A carrier lifts its tiller on two link frames, each made of two side plates and two cross tubes. Design the side plate, the same for both frames: 400 a year.

The tubes are steel, 34 mm outside, with their axes 260 mm apart; they pass through the plate and are welded to it. Take the hull-side axis as datum. A fixed splash plate stands 34 mm ahead of it, and the link swings past that from 55 degrees up to 42 degrees down.

The worst load comes when the machine backs up with its tines buried. In the lower frame each plate then takes 4.0 kN of compression, and 308 N m of bending in its own plane at the hull-side tube. Operators reach in here to hitch the tiller. Mud and rain.

Bending in the plate's own plane governs, so height counts for more than thickness. I take 8 mm S235, 52 mm high, with ends rounded about the tubes. The 26 mm end radius swings past the splash plate with 8 mm to spare.

The weakest section is through the hull-side hole. If the welded tube gave no help, 52 mm less the 34.4 mm hole leaves a section modulus of 2,560 mm3: 120 MPa from bending, and 28 MPa from compression on the remaining 141 mm2. That is 148 MPa against a yield of 235.

The holes are 0.4 mm over the tubes, so the frames go together by hand before welding. The blank is flat and laser-cut, with no bend. Its outer edges are broken by 0.3 mm, for hands and so that the powder coat holds.

CAD program (build123d, mm):

```python
"""Link plate."""

from math import pi
from build123d import *

LUG_T = 8
EDGE_BREAK, SHORT_EDGE = 0.3, 12.5  # on cut edges that lie open to the hand, but for the short lines across the thickness where sides and round ends meet
LINK_L = 260
LINK_W = 52
PIVOT_TUBE = (34, 7)


def holes(diameter, places):
    """Round holes in the sketch that is being drawn."""
    with Locations(*places):
        Circle(diameter / 2, mode=Mode.SUBTRACT)


def link_plate():
    with BuildPart() as link:
        with BuildSketch():
            with Locations((LINK_L / 2, 0)):
                SlotCenterToCenter(LINK_L, LINK_W)
            holes(PIVOT_TUBE[0] + 0.4, [(0, 0), (LINK_L, 0)])
        extrude(amount=LUG_T / 2, both=True)
    return link.part


sheet = link_plate()
open_holes = ()

with BuildPart() as piece:
    add(sheet)
    normals = {}
    for face in piece.faces():
        for edge in face.edges():
            if edge.length > SHORT_EDGE and (not edge.is_closed or round(edge.length / pi, 1) in open_holes):
                normals.setdefault(edge, []).append(face.normal_at(edge @ 0.5))
    chamfer([edge for edge, pair in normals.items() if pair[0].get_angle(pair[-1]) > 75], EDGE_BREAK)

result = piece.part
```
